A cast cover closes the motor room on the side of a clean-room robot's base. The joint must keep dust in while air is drawn from inside.

Measured from the middle of the joint:
- The cover's rim is 132 mm wide and 198 mm high outside, with 7 mm corners. It is 4 mm wide, and swells inward round each screw into a boss of 8.5 mm radius.
- Six M4 screws pass at x = ±60 and y = −88, 0 and 88. Round each lies a steel ring, 7 mm across and 1 mm high, which sets the gap.
- A motor mount up to 114 mm wide already stands out of the base between y = 14 and 46. The seal goes on over it.
- Nothing may show outside the rim.
- The cover comes off whenever the belt is tensioned, and the seal is used again.
- 400 a year.

The steel rings fix the gap at 1 mm, so I take closed-cell foam 1.5 mm thick. It is squeezed by a third, which seals a milled face without bending the cover.

The outline follows the rim, 132 × 198 mm with 7 mm corners. The band is 6 mm wide, 2 more than the rim, so the rim still lands on foam if the gasket sits a little off. That leaves an opening of 120 mm, which passes the 114 mm motor mount with 3 mm on each side.

At each screw the band swells inward into an eye of 12 mm. Its hole is 6 mm, 1 less than the steel ring, so the foam grips the ring and seals round it. The rings also stay in the gasket while the cover goes on, without glue.

The shape is flat and has no fine detail, so a steel-rule die cuts it from the roll in one stroke.

The part in CadQuery (millimetres):

```python
"""Motor cover gasket."""

import cadquery as cq

FOAM, SPACER = 1.5, {3: (3.2, 5), 4: (4.3, 7)}  # a gasket is squeezed by a third, until its cover seats on a spacer ring round each screw
MOTOR_COVER_W = 132
MOTOR_COVER_Z = (10, 208)


def paired(points):
    """Each point, and its mirror image across the middle."""
    return [(side * u, v) for u, v in points for side in ((1, -1) if u else (1,))]


def centred(width, height, r):
    """A rectangle with round corners."""
    return cq.Workplane("XY").rect(width, height).extrude(-FOAM).edges("|Z").fillet(r)


def discs(points, d):
    return cq.Workplane("XY").pushPoints(points).circle(d / 2).extrude(-FOAM)


MOTOR_COVER_H = MOTOR_COVER_Z[1] - MOTOR_COVER_Z[0]
MOTOR_COVER_HOLES = paired([(60, -88), (60, 0), (60, 88)])
outline = centred(MOTOR_COVER_W, MOTOR_COVER_H, 7)
opening = centred(MOTOR_COVER_W - 12, MOTOR_COVER_H - 12, 5)
holes = MOTOR_COVER_HOLES
size = 4

d = SPACER[size][1] - 1
result = outline.cut(opening.cut(discs(holes, d + 6))).cut(discs(holes, d))
```
